A magnetic encoder reads a pole ring at the rear end of a hollow motor shaft. This part carries the ring. Datum: the shaft's end face, outward positive.
- Shaft end: 54.98 mm outside, 50 mm bore. It has two flats, 0.5 mm deep and 90° apart, that run from the end to −4.7 mm.
- Pole ring: bore 61.08 mm, 76 mm outside, 2 mm thick, bonded on. Its reading face points back along the shaft and must sit at +0.6 mm without adjustment.
- A circuit board's edge stands 32 mm from the axis. A fixed bush, 47.4 mm across, reaches in to +1.8 mm.
- A seal on the shaft begins at −7.9 mm; a fixed cap lies at +4.6 mm.
- The speed is 2,620 rpm, with next to no torque.
- It must come off for service.
- 1,000 a year.

The ring's distance from the sensor has to come from the part itself, so an inner lip, 1 mm thick, stops on the shaft's end. The bush ends 0.8 mm short of it. From there everything is turned: the ring lies on a flange whose face is 2.6 mm outward, and a 2 mm ring then reads at +0.6 mm.

Free-cutting steel tube turns cleanly to these short steps, and is blackened afterwards.

The body is 61 mm across, which centres the ring and stays 1.5 mm from the board's edge. The flange is 67 mm across and 1 mm thick, enough to bond the ring against. The hub is 10 mm long in all: it ends 1 mm short of the cap on one side and 1.5 mm short of the seal on the other.

With no real torque to carry, two M3 set screws hold it. They sit 2.7 mm in from the shaft's end, over the flats, so it pulls off without burrs.

The part in OpenSCAD (millimetres):

```openscad
// Large encoder hub. z = 0 is its outer end, by the cap, and z runs inward along the shaft, whose end face lies at z = 3.6.

$fn = 192;
eps = 0.01;

HUB_LENGTH = 10;
HUB_FLANGE = 1;
HUB_STOP = 3.6;
SET_SCREW_ANGLES = [180, 270];
SET_SCREW_Z = 6.3;

bore = 50;
hub_seat = 55;
hub_d = hub_seat + 6;
chamfer = 0.3;

// Its inner lip stops on the shaft's end, which sets the pole ring 1.5 from the sensor, clear of the taller chips beside it.
module encoder_hub_profile() {
    seat = hub_seat / 2;
    recess = hub_seat / 2 + 0.5;
    lip = bore / 2;
    rim = hub_d / 2 + 3;

    polygon([
        [recess, chamfer], [recess + chamfer, 0],
        [rim - chamfer, 0], [rim, chamfer],
        [rim, HUB_FLANGE], [hub_d / 2, HUB_FLANGE],
        [hub_d / 2, HUB_LENGTH - chamfer], [hub_d / 2 - chamfer, HUB_LENGTH],
        [seat + chamfer, HUB_LENGTH], [seat, HUB_LENGTH - chamfer],
        [seat, HUB_STOP], [lip, HUB_STOP],
        [lip, HUB_STOP - 1], [recess, HUB_STOP - 1]
    ]);
}

module set_screw_holes(d, depth) {
    for (angle = SET_SCREW_ANGLES)
        rotate([0, 0, angle])
            translate([hub_d / 2 - depth, 0, SET_SCREW_Z])
                rotate([0, 90, 0])
                    cylinder(d = d, h = depth + eps);
}

difference() {
    rotate_extrude() encoder_hub_profile();
    set_screw_holes(3, 6);
}
```
